Equipment in a rack hangs by its ear, up to 3 mm thick, on a plastic stud, and this piece clamps it there, turned by fingers, or by a 10 mm socket or PZ2 driver when it sticks. Measured from the washer behind the ear, the stud's M6 x 1 thread starts 2 to 3 mm out and ends at 17.5 to 18.5, with two flats 4.7 across and a plain 6 mm root behind it; the pull is 900 N at worst, the next stud can be 12.7 mm away, and the rack's door is 36 mm off. It must not conduct, 2,000,000 are needed a year, and our moulds have no drive to turn a core.

With a neighbour at 12.7 mm the nut can't grow wide, so it gets its grip from length: a 25.3 mm barrel with a 12 mm collar to press on the ear. Shallow flutes in the hexagon's flats give the fingers an edge.

The hexagon is 9.8 mm across flats at its outer end and takes a 10 mm socket; the nose has a PZ2 recess and a slot. A plain mouth 3.5 mm deep passes over the stud's root. The bore is 20.3 mm deep, so the stud's tip never reaches its floor, even without an ear. Over a 3 mm ear 10.5 mm of thread is engaged, and allowing for the stud's flats, 900 N shears it at about 15 MPa.

PA6-GF30 insulates and is stiff enough for a moulded thread. As the mould can't turn a core, the thread forms on a loose one, which is unscrewed afterwards while the hexagon is held.

The model, in CadQuery:

```python
"""Thumb nut: z = 0 on the clamping face, which lies on the ear, not on the washer behind it; the nose is up.

LEDGE_Z, SEAT_Z, LIP_Z, THREAD_Z, WASHER_Z and NUT_Z are heights above the stud's inner end, behind the rail.
"""

import cadquery as cq
from math import cos, radians, sin, tan

DRAFT = 0.6
PITCH = 1
RAIL_MIN, RAIL_MAX = 1.2, 2.2  # the rails that are clamped between the stud's lip and the washer's pads
RAIL_PLAY, PLAY = 0.2, 0.1  # from the thickest rail to the ledges, and between washer and stud
LEDGE_Z = 16
LEDGE_T = 1.3
SEAT_Z = LEDGE_Z + LEDGE_T
LIP_Z = LEDGE_Z - RAIL_MAX - RAIL_PLAY
ROOT_L = 4
THREAD_Z = SEAT_Z + ROOT_L
ROOF_T = 0.9
CHANNEL_H = SEAT_Z - LIP_Z - RAIL_MIN + PLAY
WASHER_T = CHANNEL_H + ROOF_T
WASHER_LIFT = 7.4
NUT_L, NOSE_D = 25.3, 9
COLLAR_D, COLLAR_H, COLLAR_EDGE, COLLAR_DRAFT = 12, 2.6, 0.5, 4
HEX_AF, HEX_CORNERS = 9.8, 11.1  # at the top, within ISO 4032 M6; a 10 mm socket goes on 10 deep
HEX_TOP, HEX_CHAMFER = 22.5, 1
FLUTE_R, FLUTE_Z = 1.2, 5
SLOT_W, SLOT_H, SLOT_DRAFT = 1.5, 0.8, 7
CROSS_TOP, CROSS_TIP, CROSS_H = (5.2, 1.1), (2.4, 1), 2.8  # wings of the ISO 4757 recess for a PZ2 driver
CROSS_CORE, CROSS_DRAFT = 2.6, 8  # a square core clears the driver's four small ribs
MOUTH_D, MOUTH_L = 6.4, 3.5  # passes over the shank's plain root
MINOR_D, NUT_PITCH_D, NUT_GROOVE_D = 5, 5.4, 6.05  # moulded to M6 6H on a core that unscrews
NUT_TURNS, BLIND_L = 16, 20.3  # the thread runs on past the tip of the stud
NUT_TURN = 84
WASHER_Z = SEAT_Z - CHANNEL_H + WASHER_LIFT
NUT_Z = WASHER_Z + WASHER_T
NUT_THREAD_Z = MOUTH_L - PITCH + (THREAD_Z - NUT_Z - MOUTH_L + PITCH * (0.5 + NUT_TURN / 360)) % PITCH  # in mesh with the stud


def thread_groove(floor_d, pitch_d, brim_d, turns):
    """A 60 degree groove, half a pitch wide at its pitch diameter."""
    floor, brim = (PITCH / 4 + side * abs(d - pitch_d) / 2 * tan(radians(30)) for side, d in ((-1, floor_d), (1, brim_d)))
    helix = cq.Wire.makeHelix(PITCH, turns * PITCH, pitch_d / 2)
    return (
        cq.Workplane("XZ")
        .polyline([(floor_d / 2, -floor), (brim_d / 2, -brim), (brim_d / 2, brim), (floor_d / 2, floor)])
        .close()
        .sweep(helix, isFrenet=True)
    )


def round_ended(radius, length):
    """A rib or flute along z, with a ball end about the origin, that thickens by the draft."""
    middle, end = (
        (radius * cos(radians(angle)), radius * sin(radians(angle))) for angle in (-45 - DRAFT / 2, -DRAFT)
    )
    return (
        cq.Workplane("XZ")
        .moveTo(0, -radius)
        .threePointArc(middle, end)
        .polarLine(length, 90 - DRAFT)
        .hLineTo(0)
        .close()
        .revolve()
    )


slope = tan(radians(DRAFT))
flute = round_ended(FLUTE_R, NUT_L).val()
groove = thread_groove(NUT_GROOVE_D, NUT_PITCH_D, MINOR_D - 0.1, NUT_TURNS)

nut = (
    cq.Workplane("XY", origin=(0, 0, COLLAR_EDGE))
    .polygon(6, (HEX_AF + 2 * slope * (HEX_TOP - COLLAR_EDGE)) / cos(radians(30)))
    .extrude(NUT_L, taper=DRAFT)
)

# blunts and chamfers the hexagon's corners
top = HEX_CORNERS / 2
nut = nut.intersect(
    cq.Workplane("XZ")
    .polyline([
        (0, 0), (top + slope * HEX_TOP, 0), (top, HEX_TOP), (top - 2 * HEX_CHAMFER, HEX_TOP + 2 * HEX_CHAMFER),
        (0, HEX_TOP + 2 * HEX_CHAMFER),
    ])
    .close()
    .revolve()
)

nut = nut.cut(
    cq.Workplane("XY", origin=(0, 0, FLUTE_Z + FLUTE_R))
    .polarArray(HEX_AF / 2 + slope * (HEX_TOP - FLUTE_Z), 30, 360, 6)
    .eachpoint(lambda loc: flute.moved(loc), True)
)

# collar, floor of the flutes and nose
rim = COLLAR_D / 2 - tan(radians(COLLAR_DRAFT)) * (COLLAR_H - COLLAR_EDGE)
barrel = (
    cq.Sketch()
    .polygon([
        (0, 0), (COLLAR_D / 2 - COLLAR_EDGE, 0), (COLLAR_D / 2, COLLAR_EDGE), (rim, COLLAR_H),
        (NOSE_D / 2 + slope * (NUT_L - COLLAR_H), COLLAR_H), (NOSE_D / 2, NUT_L), (0, NUT_L), (0, 0),
    ])
    .vertices(">>X[-2]")
    .fillet(COLLAR_EDGE)
)
nut = nut.union(cq.Workplane("XZ").placeSketch(barrel).revolve())

# tapered mouth, lead-in and blind bore
nut = nut.cut(
    cq.Workplane("YZ")
    .polyline([
        (0, 0), (MOUTH_D / 2 + 2 * slope * MOUTH_L, 0), (MOUTH_D / 2, MOUTH_L),
        (MINOR_D / 2, MOUTH_L + PITCH / 2), (MINOR_D / 2, BLIND_L), (0, BLIND_L),
    ])
    .close()
    .revolve()
)
nut = nut.cut(groove.translate((0, 0, NUT_THREAD_Z)))

nose = (0, 0, NUT_L)
# driver slot
nut = nut.cut(cq.Workplane("XY", origin=nose).rect(COLLAR_D, SLOT_W).extrude(-SLOT_H, taper=SLOT_DRAFT))

# cross recess: its core, then its wings
nut = nut.cut(cq.Workplane("XY", origin=nose).rect(CROSS_CORE, CROSS_CORE).extrude(-CROSS_H, taper=CROSS_DRAFT))
wings = cq.Workplane("XY", origin=nose).rect(*CROSS_TOP).workplane(offset=-CROSS_H).rect(*CROSS_TIP).loft()
for turn in (0, 90):
    nut = nut.cut(wings.rotate((0, 0, 0), (0, 0, 1), turn))

result = nut
```
